Six hundred times a year we need a fixed stub that carries one road wheel of a tracked robot, outdoors and in water. It stands on a 10 mm aluminium plate with a 20 mm bore, whose back lies flat against the hull, so it can be reached only from the wheel's side; measured outward from the plate's face, the wheel's two 15 x 35 x 11 mm bearings start at 20 and 53 mm, the track's centre is at 35 mm, and a recess in the wheel, 100 mm across, leaves 18 mm of depth for the stub's base. On a step edge the wheel takes 1 kN across the stub, and twice that in a bump.

With no access behind the plate, everything has to be tightened from the front. The stub has a 50 mm flange with four 6.6 mm holes on a 37 mm circle, for M6 screws into the plate. A 5 mm long spigot in the 20 mm bore takes the shear, so the screws only resist the moment. Flange and screw heads stand 13 mm high, 5 mm clear of the wheel.

It is turned from 42CrMo4 and zinc-plated. The weakest section is the 15 mm journal where it meets the 20 mm neck: 2000 N x 15 mm = 30 N·m, or about 91 MPa.

The neck's shoulder stops the inner bearing. The journal ends 0.1 mm beyond the outer one, so the washer and M10 nut tighten on steel and do not squeeze the bearings together.

CAD program (build123d, mm):

```python
"""Road axle. Its spigot takes the shear; four screws from the wheel's side take the moment, and stop it turning.

z is the distance from the robot's middle plane: the plate's face is at z = 230, and the wheel's side is toward +z.
"""

import math
from build123d import *

ROAD_BEARINGS = (250, 283)
CARRIER_T = 10
STUB_FLANGE_D, STUB_FLANGE_T, STUB_CIRCLE, STUB_SPIGOT = 50, 7, 37, (20, 5)
HULL_Y = 220
SLIP = 0.02
WHEEL_BEARING = (15, 35, 11)
CLEARANCE = {3: 3.4, 4: 4.5, 5: 5.5, 6: 6.6, 8: 9, 10: 11}


def polar(r, degrees):
    return r * math.cos(math.radians(degrees)), r * math.sin(math.radians(degrees))


def bolt_circle(d, count, start=0):
    return [polar(d / 2, start + 360 * k / count) for k in range(count)]


def corners(section):
    """The (r, z) corners of a turned section that is given as (diameter, z) or (diameter, z, chamfer)."""
    points, out = [Vector(row[0] / 2, row[1]) for row in section], []
    for k, (row, here) in enumerate(zip(section, points)):
        near = (points[k - 1], points[(k + 1) % len(points)])
        out += [here + (other - here).normalized() * row[2] for other in near] if len(row) > 2 else [here]
    return [(p.X, p.Y) for p in out]


def half_section(section):
    """The sketch to revolve about z."""
    with BuildSketch(Plane.XZ) as sketch:
        Polygon(*corners(section), align=None)
    return sketch.sketch


CARRIER_FACE = HULL_Y + CARRIER_T
STUB_FACE = CARRIER_FACE + STUB_FLANGE_T
STUB_START = CARRIER_FACE - STUB_SPIGOT[1]
JOURNAL_D = WHEEL_BEARING[0] - SLIP
ROAD_NUT_AT = ROAD_BEARINGS[1] + WHEEL_BEARING[2] + 0.1
ROAD_AXLE_END = ROAD_NUT_AT + 15
RELIEF = 2.65
STUB = [(20, ROAD_BEARINGS[0]), (JOURNAL_D, ROAD_BEARINGS[0]), (JOURNAL_D, ROAD_NUT_AT, 0.5)]
STUB_SCREWS = bolt_circle(STUB_CIRCLE, 4, 45)
ROAD_AXLE_SECTION = [
    (0, STUB_START), (STUB_SPIGOT[0] - 0.05, STUB_START, 0.8), (STUB_SPIGOT[0] - 0.05, CARRIER_FACE), (STUB_FLANGE_D, CARRIER_FACE, 0.5), (STUB_FLANGE_D, STUB_FACE, 0.5),
    (20, STUB_FACE, 2), *STUB, (8, ROAD_NUT_AT), (8, ROAD_NUT_AT + RELIEF), (10, ROAD_NUT_AT + RELIEF), (10, ROAD_AXLE_END, 1), (0, ROAD_AXLE_END)]

with BuildPart() as axle:
    revolve(half_section(ROAD_AXLE_SECTION), Axis.Z)
    with Locations(*[(x, y, STUB_FACE) for x, y in STUB_SCREWS]):
        Hole(CLEARANCE[6] / 2)

result = axle.part
```
